Upper support for the height screw of a welding head, inside a channel-shaped slide. Datum: the screw's axis, at the block's underside.

- Channel: walls at y ±17.5, floor at x 9, open front at x −12.
- Top plate, 2 thick, lying at z 14, with 3.4 holes at y ±12.5.
- Bush for the screw: 12 outside, 8 bore, 12 long. The screw's 12 mm shoulder pushes up on its lower end.
- A nut slider, 34 wide, climbs the screw and must stop with its top at z −9. A hand on the knob can drive it up with about 800 N.
- Two guide rods, 6 across, stand at x −5, y ±18, and end just below z 0.
- The screw's thread is 12 across.
- 300 a year.

The block fills the channel's mouth: 20.5 × 34.6 × 14, with 0.2 to each wall and 0.5 to the floor, so it drops in without forcing. It is milled from 6061-T6, because a pressed-in bush does the running.

The bush's seat is bored from below, 12 deep, and leaves a 2 mm ledge with an 8.5 hole. The screw's upward push therefore drives the bush home instead of out. Two M3 threads from above, at y ±12.5, hang the block from the top plate.

The slider's stop is a heel of the same piece, reaching down 9 mm. It stands behind one guide rod, from x 1 to 8.5 and y −17.3 to −9, where it clears both rod and thread. Its 7.5 × 8.3 section carries 800 N at 13 MPa. Seat and heel are milled from the same side.

The model, in CadQuery:

```python
"""Bearing block."""

import cadquery as cq

SIDES = (-1, 1)
PITCH = {3: 0.5, 4: 0.7, 5: 0.8, 6: 1.0, 8: 1.25, 10: 1.5}
LEAD_IN = 0.4
BUSH = (8, 12, 12)
SHAFT_D = 8
SLIDE_D = 25
SLIDE_LOW = -72
SLIDE_TOP = 52
SLIDE_FLOOR = 4
SLIDE_GAP = 35
SCREW_X = -13
BLOCK_H = 14
BLOCK_SCREW_Y = 12.5
SLIDER_H = 36
SLIDER_GAP = 0.5
HEIGHT_TRAVEL = 65
BLOCK_Z = SLIDE_TOP - BLOCK_H
HEEL_X, HEEL_Y, HEEL_H = 1, -9, BLOCK_Z - SLIDE_LOW - SLIDER_H - HEIGHT_TRAVEL  # the upper stop


def block(xs, ys, zs):
    size = [b - a for a, b in (xs, ys, zs)]
    return cq.Workplane("XY").box(*size, centered=False).translate((xs[0], ys[0], zs[0]))


def tapped(body, plane, spots, m, depth):
    """A blind thread, drilled three pitches deeper."""
    return (
        body.copyWorkplane(plane)
        .pushPoints(spots)
        .hole(m, depth)
        .copyWorkplane(plane)
        .pushPoints(spots)
        .hole(m - PITCH[m], depth + 3 * PITCH[m])
    )


back, side = -SLIDE_FLOOR - SCREW_X - SLIDER_GAP, SLIDE_GAP / 2 - 0.2
bearing = block((-SLIDE_D - SCREW_X, back), (-side, side), (0, BLOCK_H))
bearing = bearing.union(block((HEEL_X, back), (-side, HEEL_Y), (-HEEL_H, 0)))
bearing = bearing.cut(cq.Workplane("XY").circle(BUSH[1] / 2).extrude(BUSH[2]))
bearing = bearing.cut(cq.Workplane("XY").circle((SHAFT_D + 0.5) / 2).extrude(BLOCK_H))
bearing = bearing.edges("%CIRCLE").edges("<Z").chamfer(LEAD_IN)

top = cq.Workplane("XY", origin=(0, 0, BLOCK_H))
bearing = tapped(bearing, top, [(0, s * BLOCK_SCREW_Y) for s in SIDES], 3, 7.5)

result = bearing
```
